Each of 100 tool changers a year needs a place for its type and serial number on an anodised aluminium rim of 137 mm radius. The free patch is 55 mm high, with a 0.5 mm chamfer on its top edge. It runs for 13.9° between the edge of a 19 mm plug recess and a step where the rim gets lower. The text must be readable from the side and survive wiping and shop dust.

The patch is curved, so an engraved metal plate would have to be rolled and riveted. A self-adhesive polyester film, 0.2 mm thick, takes the curve from the rim by itself and withstands wiping.

It spans 12° of the rim, 28.7 mm along the curve, and is 47 mm high. That uses most of the patch, yet leaves 1° (2.4 mm) beside the plug recess, so a spanner or a loosened plug doesn't catch its edge. It also stays clear of the chamfer, where a film would start to lift. The film is cut flat to a plain rectangle and left blank for the type and number.

The part in build123d (millimetres):

```python
"""Label. Bent round the rim, from the x axis on."""

from build123d import *

RIM_R = 137
LABEL_ARC = 12
LABEL_HEIGHT = 47
LABEL_THICK = 0.2


def half_section(*points):
    """A section through (radius, height) points, to be revolved about z."""
    with BuildSketch(Plane.XZ) as section:
        with BuildLine():
            Polyline(*points, close=True)
        make_face()
    return section.sketch


section = half_section((RIM_R, 0), (RIM_R + LABEL_THICK, 0), (RIM_R + LABEL_THICK, LABEL_HEIGHT), (RIM_R, LABEL_HEIGHT))
with BuildPart() as label:
    revolve(section, revolution_arc=LABEL_ARC)

result = label.part
```
